Each side of a robot's wrist fork has a belt drive that needs a cover against dust and weld spatter, and one design should fit both sides. Work from the wrist axis on the fork's flat face. The face is rounded to a 47 mm radius about that axis and runs back past 180. One pulley sits on the axis; the other, up to 27.2 across, is 96 behind on one side and 142.5 on the other. Pulleys and shafts rise 16.5 from the face. M3 threads lie 42.5 ahead on the centre line, and at 26, 100 and 150 behind, offset 40, 40 and 36 to both sides. A gasket, 0.85 thick when squeezed, goes underneath. The cover comes off for belt changes. Supply 600 a year.

Nothing loads this cover except its screws, and both sides can share one symmetrical shape, so 600 a year go through one mould. It is ABS with a 2.5 mm wall, which thickens to 3.4 round the scallops.

The outline is 226 × 93, 0.5 inside the fork's rounded end. Over the gasket the 20 mm deep shell leaves 17.5 + 0.85 = 18.35 mm of room, 1.85 more than the pulleys need, all the way back, so either motor position fits.

The sides lean 16° and the top edge is rounded to 6. Each screw sits at the foot of a scallop that opens outward and flares by 22°. The screws can thus be short, with 3 mm of plastic under their heads, and the mould opens in a straight line without slides. The gate has a small pad on the rear rim.

The part in CadQuery (millimetres):

```python
"""Side cover. The origin is on the wrist axis and x runs back; z = 0 is the cover's underside, on the gasket, 0.85 above the fork's face."""

import math
import cadquery as cq

CLEARANCE = {3: 3.4, 4: 4.5, 5: 5.5, 6: 6.6, 8: 9, 10: 11, 12: 13.5}


def wrap(circles, inset=0, z=0):
    """The outline of arcs and tangents round circles (x, y, radius), taken anticlockwise."""
    rounds = [(cq.Vector(x, y), r - inset) for x, y, r in circles]
    following = rounds[1:] + rounds[:1]
    ways = []
    for (a, ra), (b, rb) in zip(rounds, following):
        along, lean = (b - a).normalized(), (ra - rb) / (b - a).Length
        ways.append(along * lean + cq.Vector(along.y, -along.x) * math.sqrt(1 - lean**2))
    start = rounds[0][0] + ways[-1] * rounds[0][1]
    outline = cq.Workplane("XY", origin=(0, 0, z)).moveTo(start.x, start.y)
    for k, ((a, ra), (b, rb)) in enumerate(zip(rounds, following)):
        come, go = ways[k - 1], ways[k]
        chord = go - come
        middle = a + cq.Vector(chord.y, -chord.x).normalized() * ra
        end, after = a + go * ra, b + go * rb
        outline = outline.threePointArc((middle.x, middle.y), (end.x, end.y)).lineTo(after.x, after.y)
    return outline.close()


FORK_R = 47
SIDE_COVER_SPOTS = ((-42.5, 0), (26, 40), (100, 40), (150, 36), (150, -36), (100, -40), (26, -40))
# where the scallops run out: the points nearest the screws on a line 10 outside the outline
SIDE_COVER_MOUTHS = (
    (-56.5, 0),
    (26.242, 56.112),
    (100.225, 55.001),
    (151.292, 50.624),
    (151.292, -50.624),
    (100.225, -55.001),
    (26.242, -56.112),
)
COVER_WALL = 2.5
SIDE_COVER_DEPTH = 20
SIDE_COVER_SEAT = 3
GATE = (8, 1.8)
SIDE_COVER = ((0, 0, FORK_R - 0.5), (100, -15, 30), (151, -12, 28.5), (151, 12, 28.5), (100, 15, 30))
SIDE_COVER_DRAFT = 16
SIDE_COVER_EDGE = 6
SIDE_COVER_FLARE = 22
SIDE_COVER_SCREW = 3


def cover_form(wall=0):
    """A domed cover on z = 0, with a flared scallop down to each screw's seat; with wall, the room inside it."""
    cover = (
        wrap(SIDE_COVER, wall)
        .extrude(SIDE_COVER_DEPTH - wall, taper=SIDE_COVER_DRAFT)
        .faces(">Z")
        .edges()
        .fillet(SIDE_COVER_EDGE - wall)
    )
    r, floor = SIDE_COVER_SCREW + 0.5 + wall, 0 if wall else SIDE_COVER_SEAT
    for spot, mouth in zip(SIDE_COVER_SPOTS, SIDE_COVER_MOUTHS):
        scallop = wrap(((*spot, r), (*mouth, r + 2)), z=floor)
        cover = cover.cut(scallop.extrude(SIDE_COVER_DEPTH + 1, taper=-SIDE_COVER_FLARE))
    return cover


def make_side_cover():
    rear = SIDE_COVER[2][0] + SIDE_COVER[2][2]
    # the gate's pad
    pad = cq.Workplane("XY", origin=(rear - 0.5, 0, 0)).box(2, *GATE, centered=(True, True, False))
    holes = (
        cq.Workplane("XY")
        .pushPoints(SIDE_COVER_SPOTS)
        .circle(CLEARANCE[SIDE_COVER_SCREW] / 2)
        .extrude(SIDE_COVER_SEAT)
    )
    return cover_form().union(pad).cut(cover_form(COVER_WALL)).cut(holes)


result = make_side_cover()
```
